- Raises a motor's power socket above the housing and gives its four leads room to be soldered.
- Datum: the housing's flat top, centred on the socket's axis. Distances fore and aft run along the motor.
- Housing: a bare metal pad, 33 x 37 mm and 0.3 mm deep, is the earth contact. Four M3 threads lie at 25 mm across and 12 mm along.
- Through the pad: a grommet 15 mm across, 8 mm aft, and an earth lug 8 mm across, 7 mm forward, whose barrel reaches 8.2 mm to one side.
- Socket: flange 39 mm square, M3 screws at 31 mm pitch, tail 24 mm across. Solder cups hang 5.8 mm below its seat.
- The socket's seat may be at most 37 mm above the datum.
- The joint must keep out water jets (IP65), and the metal path must earth the socket.
- 20,000 a year.

This is a small hollow box with bosses and a window, so it is die-cast in A380 and machined only where it meets something.

It is 42 mm square, just over the socket's flange, and 26 mm high. That leaves 20 mm between the housing and the solder cups for loops of slack lead. Four corner bosses take the socket's M3 threads.

The foot has two levels. A faced land of 32 x 36 mm stands in the bare pad and carries the earth. Round it, the rim stays 1.2 mm above the housing, which squeezes a 1.5 mm gasket by one fifth. The land sets that gap, not the screws. The fixing screws pass through the land, inside the gasket, so their holes need no seals.

A window of 18 x 33 mm in the 3.5 mm floor clears the grommet and the lug. The land and threads are masked from paint.

The model, in build123d:

```python
"""Pedestal."""

import math
from build123d import *

STOCK = 0.5
GASKET_ROOM = 1.2
COVER_DRAFT = 1
PEDESTAL_W, PEDESTAL_H, PEDESTAL_R = 42, 26, 3
PEDESTAL_WALL, PEDESTAL_FLOOR, FLOOR_R, LAND, WINDOW = 4, 3.2, 0.6, (32, 36, 3), (18, 33, 6)
EARTH_PAD_DEPTH = 0.3
PEDESTAL_SCREWS = (25, 12)
SOCKET_PITCH = 31
M3_THREAD, M3_DRILL = 6.5, 7.5
PITCH = {3: 0.5, 4: 0.7, 5: 0.8, 6: 1.0}
CLEAR = {3: 3.4, 4: 4.5, 5: 5.5}


def grid_of(across, along):
    return [(sx * across / 2, sy * along / 2) for sx, sy in ((1, 1), (-1, 1), (-1, -1), (1, -1))]


def lean(height, angle):
    return height * math.tan(math.radians(angle))


def level(points, z):
    return [(x, y, z) for x, y in points]


SOCKET_SCREWS = grid_of(SOCKET_PITCH, SOCKET_PITCH)


def outline(points, plane=Plane.XY):
    """A closed outline through points (u, v); a third number rounds that corner."""
    with BuildSketch(plane) as sketch:
        with BuildLine():
            Polyline([p[:2] for p in points], close=True)
        make_face()
        for radius in {p[2] for p in points if len(p) > 2}:
            corners = [p[:2] for p in points if p[2:] == (radius,)]
            fillet([v for v in sketch.vertices() if any(math.dist((v.X, v.Y), c) < 0.001 for c in corners)], radius)
    return sketch.sketch


def half_section(points):
    """An outline of (radius, z) points, to revolve about z."""
    return outline(points, Plane.XZ)


def tapped_hole(size, thread, drilled):
    """The room of a blind tapped hole that runs from the origin toward -z."""
    core = (size - PITCH[size]) / 2
    with BuildPart() as hole:
        revolve(half_section([(0, 0), (0, -drilled - lean(core, 31)), (core, -drilled), (core, -thread), (size / 2, -thread), (size / 2, 0)]), Axis.Z)
    return hole.part


def pedestal_window():
    """The leads' way through the floor. It runs up through the floor's fillet, so that its ends meet the walls without a lip."""
    below = EARTH_PAD_DEPTH + STOCK
    with BuildPart() as window:
        with BuildSketch(Plane.XY.offset(-below)):
            RectangleRounded(*WINDOW)
        extrude(amount=below + PEDESTAL_FLOOR + FLOOR_R, taper=5)
    return window.part


def cast_pedestal():
    inner, boss = PEDESTAL_W / 2 - PEDESTAL_WALL - lean(PEDESTAL_H, 2), SOCKET_PITCH / 2 - 4
    corner = [(inner, boss, 1), (boss, boss, 3), (boss, inner, 1)]
    room = [(u * c - v * s, u * s + v * c, r) for c, s in ((1, 0), (0, 1), (-1, 0), (0, -1)) for u, v, r in corner]
    with BuildPart() as casting:
        with BuildSketch(Plane.XY.offset(GASKET_ROOM)):
            RectangleRounded(PEDESTAL_W, PEDESTAL_W, PEDESTAL_R)
        extrude(amount=PEDESTAL_H - GASKET_ROOM, taper=COVER_DRAFT)
        # A land stands on the housing's bare pad inside the gasket: it earths the pedestal and sets the squeeze
        with BuildSketch(Plane.XY.offset(GASKET_ROOM).reverse()):
            RectangleRounded(*LAND)
        extrude(amount=GASKET_ROOM + EARTH_PAD_DEPTH + STOCK, taper=5)
        # Hollow with a screw boss in each corner and a window in the floor
        with BuildPart(mode=Mode.SUBTRACT) as hollow:
            extrude(outline(room, Plane.XY.offset(PEDESTAL_FLOOR)), PEDESTAL_H)
            draft(hollow.faces().filter_by(Plane.XY, reverse=True), Plane.XY.offset(PEDESTAL_FLOOR), -2)
            fillet(hollow.edges().group_by(Axis.Z)[0], FLOOR_R)
        add(pedestal_window(), mode=Mode.SUBTRACT)
    return casting.part


hole = tapped_hole(3, M3_THREAD, M3_DRILL)
with BuildPart() as pedestal:
    add(cast_pedestal())
    split(bisect_by=Plane.XY.offset(-EARTH_PAD_DEPTH))
    with Locations(level(SOCKET_SCREWS, PEDESTAL_H)):
        add(hole, mode=Mode.SUBTRACT)
    with Locations(grid_of(*PEDESTAL_SCREWS)):
        Hole(CLEAR[3] / 2)

result = pedestal.part
```
